Cables pass through the middle of a robot joint whose motor shaft spins around them at up to 3,600 rpm. We need a liner that keeps them off it. Two joints a robot have one, so 24 a year.

Heights are along the joint's axis from the reducer's mounting face. The liner is fixed only to the next link, whose hub lies from 22.5 to 35 mm and will be bored to suit. It must reach down past the encoder, which ends at −103.5 mm. The narrowest place in the spinning parts is the reducer's bore of 36 mm.

The bundle of cables and a hose is 26 mm across. A rubber grommet with 1.5 mm of wall protects it at the far end. The bundle can push that end sideways with about 20 N, and the liner must not touch the shaft.

There are 5 mm on each side between the bundle and the spinning bore, for running gap, tube wall and grommet. A thin, stiff tube uses them best, so I saw drawn stainless tube and tumble it to round the ends for the cables.

The outside is 32 mm, which leaves 2 mm to the 36 mm bore. With a 1 mm wall the inside is 30 mm. The grommet brings that to 27 mm, just over the bundle.

The tube is 139.5 mm long, from the hub's top at 35 mm to 1 mm past the encoder. It is bonded into the hub over 12.5 mm and stands free for 127 mm. A sideways push of 20 N at the end bends it by 20 × 127³ / (3 × 193,000 × 11,700) = 0.006 mm, so the gap is kept for the hub's and the tube's own errors.

The part in build123d (millimetres):

```python
"""Cable tube 32."""

import math
from collections import namedtuple
from build123d import *

Drive = namedtuple("Drive", "size od ft pcd n m body depth outz low bore outd opcd ind ipcd im stator stack gap rotor ring tail hollow can brake bpcd hub seal tube way")
LARGE = Drive(32, 147, 11, 132, 12, 5, 115, 32.5, 25, 39.5, 36, 97, 72, 54, 45, 4, 100, 18, 75, 62, (60, 78, 10), 58, 53, 122, 104, 92, 130, 152, 32, 5)
SMALL = Drive(17, 82, 7, 73, 8, 3, 62, 27, 20, 33.5, 19, 50, 38, 32, 25, 3, 60, 14, 44, 36, (35, 47, 7), 33.5, 31, 66, 65, 58, 68, 88, 18, 4)
SEAM = 7
HUB_FLOOR = 10
WINDING = 5
BRAKE_H = 17
ENCODER_H = 8
SLEEVE_WALL = 1
STEADY_T = 5
MIDDLE = ((0, 0),)
FRONT = Plane.XZ
sin = lambda a: math.sin(math.radians(a))
tan = lambda a: math.tan(math.radians(a))


def rectangle(x0, x1, y0, y1, r=0):
    return [(x0, y0, r), (x1, y0, r), (x1, y1, r), (x0, y1, r)]


def outline(corners):
    """A flat face through corners (x, y) or (x, y, radius)."""
    points, runs = [Vector(*c[:2]) for c in corners], []
    for k, (corner, p) in enumerate(zip(corners, points)):
        r = corner[2] if len(corner) > 2 else 0
        a, b = (points[k - 1] - p).normalized(), (points[(k + 1) % len(points)] - p).normalized()
        half = a.get_angle(b) / 2
        runs.append([p + a * (r / tan(half)), p + (a + b).normalized() * (r / sin(half) - r), p + b * (r / tan(half))] if r else [p])
    edges = [Edge.make_three_point_arc(*run) for run in runs if len(run) > 1]
    edges += [Edge.make_line(a[-1], b[0]) for a, b in zip(runs, runs[1:] + runs[:1]) if (a[-1] - b[0]).length > 1e-6]
    return Face(Wire.combine(edges)[0])


def turned(corners, spots=MIDDLE, on=Plane.XY, mode=Mode.ADD):
    """Revolves a profile of (radius, z) or (radius, z, corner radius) about z, at each spot."""
    solid = Solid.revolve(FRONT * outline(corners), 360, Axis.Z)
    add([solid.moved(on.location * Pos(*spot)) for spot in spots], mode=mode)


def tube(inner, outer, z0, z1, on=Plane.XY):
    turned(rectangle(inner / 2, outer / 2, z0, z1), on=on)


Levels = namedtuple("Levels", "seam stack_top stack_low wall back tail")


def levels(j):
    top = -j.low - 2
    wall = top - j.stack - WINDING - 2
    back = wall - j.ring[2] - 2
    return Levels(j.outz + SEAM, top, top - j.stack, wall, back, back - BRAKE_H - ENCODER_H)


def steady(j):
    return STEADY_T * (j is SMALL)


def tube_end(j):
    return levels(j).tail - 1 - steady(j)


j = LARGE

with BuildPart() as part:
    tube(j.tube - 2 * SLEEVE_WALL, j.tube, tube_end(j), j.outz + HUB_FLOOR)

result = part.part
```
